- Closes the lower end of a hollow landing leg on a small quadcopter, and is the foot it stands on.
- Leg end (z = 0, z up into the leg): outside 5.9 x 9.5 mm with rounded corners; bore 4.2 x 7.8 mm, narrowing upward by half a degree.
- A printed antenna strip, 0.6 x 5 mm, stands in the leg. Its lower end is at z = -3, inside this part, which must hold it and not screen it.
- The ground should lie 6 to 8 mm below the leg's end.
- Hard landing: 7.5 N straight up, on grass, gravel or stone.
- Two per aircraft, 120,000 a year.

An antenna inside rules out metal, and gravel asks for something tough, so the cap is PA6-GF30, injection moulded.

A plug 2.2 mm high and 4.1 x 7.7 mm at its foot enters the bore with 0.05 mm a side, enough for adhesive. The landing load doesn't pass through the bond: the shoulder round the plug bears on the leg's end.

Below the shoulder the outside follows the leg and tapers to a foot of 3.6 x 4.6 mm, 6.6 mm down. 7.5 N on that area is about 0.5 MPa.

The slot for the strip is 1.6 x 5.6 mm at the top, which leaves room for adhesive, and 3 mm deep below the shoulder. It is drafted 1° so that the core leaves it, and 3.6 mm of solid nylon remains under it to wear. The plug keeps about 1 mm of wall round the slot.

The model, in CadQuery:

```python
"""Leg cap."""

import cadquery as cq

LEG_SECTION = (6.8, 10.4)
LEG_SEAM = 34
LEG_LENGTH = 40.6


def pad(width, length, r, x=0.0, z=0.0):
    """A rectangle, rounded by r, centred on x at height z."""
    return cq.Sketch().rect(width, length).vertices().fillet(r).moved(cq.Location((x, 0, z)))


def top(inset):
    """The leg's section, moved inward by inset."""
    return pad(LEG_SECTION[0] - 2 * inset, LEG_SECTION[1] - 2 * inset, 2 - inset)


tip = pad(3.6, 4.6, 1.5, x=-0.3, z=LEG_SEAM - LEG_LENGTH)

sections = [top(0.45), pad(4.9, 7.6, 1.6, x=-0.15, z=-4), tip]
body = cq.Solid.makeLoft([s.reset().faces().val().outerWire() for s in sections])

plug = cq.Workplane("XY").placeSketch(top(1.36)).extrude(2.2, taper=2)
pocket = cq.Workplane("XY", origin=(0, 0, 3)).placeSketch(pad(1.6, 5.6, 0.3)).extrude(-6, taper=1)

# The lofted sides share one surface: clean would merge them
cap = cq.Workplane(obj=body).union(plug, clean=False).cut(pocket, clean=False)

result = cap
```
